This toothed wheel drives a rubber track. Two a machine, 600 a year.

The belt has a 60 mm pitch. Its cords, which set the pitch line, lie 8 mm above the inner face, with 4 mm of rubber outside them. Between the links are windows 26 mm long and 20 mm wide for your teeth. One turn must move the machine between 450 and 500 mm.

It is welded to a turned hub with a 44 mm spigot and a 52 mm collar to seat against. Peak torque is 140 N m, and you should assume one tooth takes it all. The belt carries grit, so expect wear.

Eight teeth at 60 mm pitch give 480 mm a turn and a pitch radius of 76.4 mm. The belt's inner face rests on the root circle, 8 mm lower at 68.4 mm.

The windows set the tooth. It is 18 mm long at the root, before its fillets, and narrows to 10 mm at the tip so it enters and leaves cleanly. The tips reach 86 mm, 5.6 mm past the belt's outer skin, and have 4 mm corners.

A longer root would foul the belt. The window closes to 26 × 68.4 / 76.4 = 23.3 mm at the belt's inner face as the belt bends round the wheel. With its 3 mm fillets, a 22 mm root would make a foot 24.9 mm long, and the window's edges would ride on the fillets. From 18 mm the foot is 21.6 mm long, which leaves 0.8 mm at each end.

I cut it from 15 mm S355, which leaves 2.5 mm each side in the window. Strength doesn't need that: 1,830 N at 8 mm above the root is about 18 MPa. The thickness spreads the wear. A laser cuts the whole outline, so no gear cutting is needed.

The bore is 44.5 mm, to slip over the spigot. Three kidney windows take off about 0.37 kg and leave spokes 24 mm wide.

CAD program (build123d, mm):

```python
"""Sprocket."""

import math
from build123d import *

CUT = Mode.SUBTRACT
TRACK_PITCH = 60
BAND_IN = 8
WELD_PLAY = 0.5
TEETH, SPROCKET_T = 8, 15
PITCH_R = TEETH * TRACK_PITCH / (2 * math.pi)
ROOT_R, TIP_R = PITCH_R - BAND_IN, 86
TOOTH_ROOT, TOOTH_TIP = 18, 10  # with its fillets the foot must fit the belt's window, which closes to 23.3 round the wheel
KIDNEYS, KIDNEY_R, KIDNEY_W, KIDNEY_ARC, KIDNEY_FIRST = 3, 42, 18, 60, 10
BOSS_D = 44


def polar(r, degrees):
    return r * math.cos(math.radians(degrees)), r * math.sin(math.radians(degrees))


def outline(points):
    """A polygon; a third number rounds that corner."""
    if sum(a[0] * b[1] - a[1] * b[0] for a, b in zip(points, [*points[1:], points[0]])) < 0:
        points = points[::-1]
    with BuildSketch() as sketch:
        Polygon(*[p[:2] for p in points], align=None)
        for p in points:
            if len(p) > 2:
                fillet(sketch.vertices().sort_by_distance((*p[:2], 0))[0], p[2])
    return sketch.sketch


def prism(sketch, start, end, axis="Z", mode=Mode.ADD):
    """Extrudes a sketch along an axis; the sketch has the other two coordinates, in the order x, y, z."""
    plane, way = {"X": (Plane.YZ, 1), "Y": (Plane.XZ, -1), "Z": (Plane.XY, 1)}[axis]
    extrude(plane.offset(way * start) * sketch, amount=end - start, dir=plane.z_dir * way, mode=mode)


def sprocket_outline():
    """The first tooth points along +y."""
    with BuildSketch() as sketch:
        Circle(ROOT_R)
        foot = math.sqrt(ROOT_R**2 - (TOOTH_ROOT / 2) ** 2) - 1
        with PolarLocations(0, TEETH):
            add(outline([(-TOOTH_ROOT / 2, foot), (TOOTH_ROOT / 2, foot), (TOOTH_TIP / 2, TIP_R, 4), (-TOOTH_TIP / 2, TIP_R, 4)]))
        fillet([v for v in sketch.vertices() if abs(math.hypot(v.X, v.Y) - ROOT_R) < 0.01 and abs(v.Y) > 0.01], 3)
        Circle((BOSS_D + WELD_PLAY) / 2, mode=CUT)
        for k in range(KIDNEYS):
            start = KIDNEY_FIRST + 360 * k / KIDNEYS
            SlotArc(Edge.make_three_point_arc(*[polar(KIDNEY_R, start + f * KIDNEY_ARC) for f in (-0.5, 0, 0.5)]), KIDNEY_W, mode=CUT)
    return sketch.sketch


with BuildPart() as sprocket:
    prism(sprocket_outline(), 0, SPROCKET_T)

result = sprocket.part
```
